A plug-on module drives a small vacuum pump's motor from 70 to 85 V DC, 80 W. Design its bare circuit board: outline and holes only, as the circuit is laid out separately. 3,000 a year.

Datum: motor plug's axis, x along the module, y up, z = 0 on the housing's outer back face.

- Room: 69.7 x 36.7 mm, corner radius up to 2 mm, centred on (23, -6.5). Leave the circuit all the area you can.
- Rests at z = 5 on two pillars with M3 threads, at (50.75, 7) and (-7, -20). Lid pillars end at z = 7.3; the wave washers between need 0.7 mm.
- An earthing boss, 8 mm square at (55, -22), rises to z = 10.
- The 6 mm supply lead enters along x at y = 0, z = 8; its jacket ends at x = 56.
- Five 1.1 mm motor wires rise past the board near (-8, 0), and are laid in sideways.
- Must insulate and withstand soldering.

The board has to carry a circuit at up to 85 V and let a lead, five wires and a boss past it. FR4 laminate insulates and withstands soldering. The outline is routed and the holes are drilled.

At 68 x 35 mm it nearly fills the room, with about 0.85 mm left on each side.

The pillars set the thickness: 7.3 - 5 - 0.7 = 1.6 mm. Two 3.2 mm holes pass the M3 screws.

The lead's jacket reaches down to z = 5, level with the board's underside, and ends 1 mm inside the board's edge at x = 57. Without a notch the two would collide. The notch is 7 mm wide for the 6 mm jacket and 5 mm deep, which leaves 4 mm beyond the jacket's end for the cores.

An equal notch in the other end takes the motor wires. It is open at the edge, so they needn't be threaded through.

One corner is cut away round the earthing boss, with 0.7 mm of clearance to its sides. The inside corners have radii of 2 and 2.5 mm, so a router cutter of up to 4 mm can cut them all.

The part in build123d (millimetres):

```python
"""Drive board. x and y count from the motor plug's axis; z = 0 is the board's underside, which rests at z = 5 in the housing."""

from build123d import *

MODULE_MID = (23, -6.5)
PILLARS = [(50.75, 7), (-7, -20)]
BOARD_L = 68
BOARD_W = 35
BOARD_T = 1.6
BOARD_HOLE_D = 3.2
BOND_AT = (55, -22)
BOND_W = 8
WIRE_NOTCH_L, WIRE_NOTCH_W = 5, 7  # one in each end of the board: for the plug's wires, and for the lead's jacket

with BuildPart() as board:
    with BuildSketch():
        with Locations(MODULE_MID):
            RectangleRounded(BOARD_L, BOARD_W, 1.5)
        with Locations(PILLARS):
            Circle(BOARD_HOLE_D / 2, mode=Mode.SUBTRACT)
        with Locations(BOND_AT):
            RectangleRounded(BOND_W + 1.4, BOND_W + 1.4, 2, mode=Mode.SUBTRACT)
        with Locations((MODULE_MID[0], 0)), GridLocations(BOARD_L, 0, 2, 1):
            RectangleRounded(2 * WIRE_NOTCH_L, WIRE_NOTCH_W, 2.5, mode=Mode.SUBTRACT)
    extrude(amount=BOARD_T)

result = board.part
```
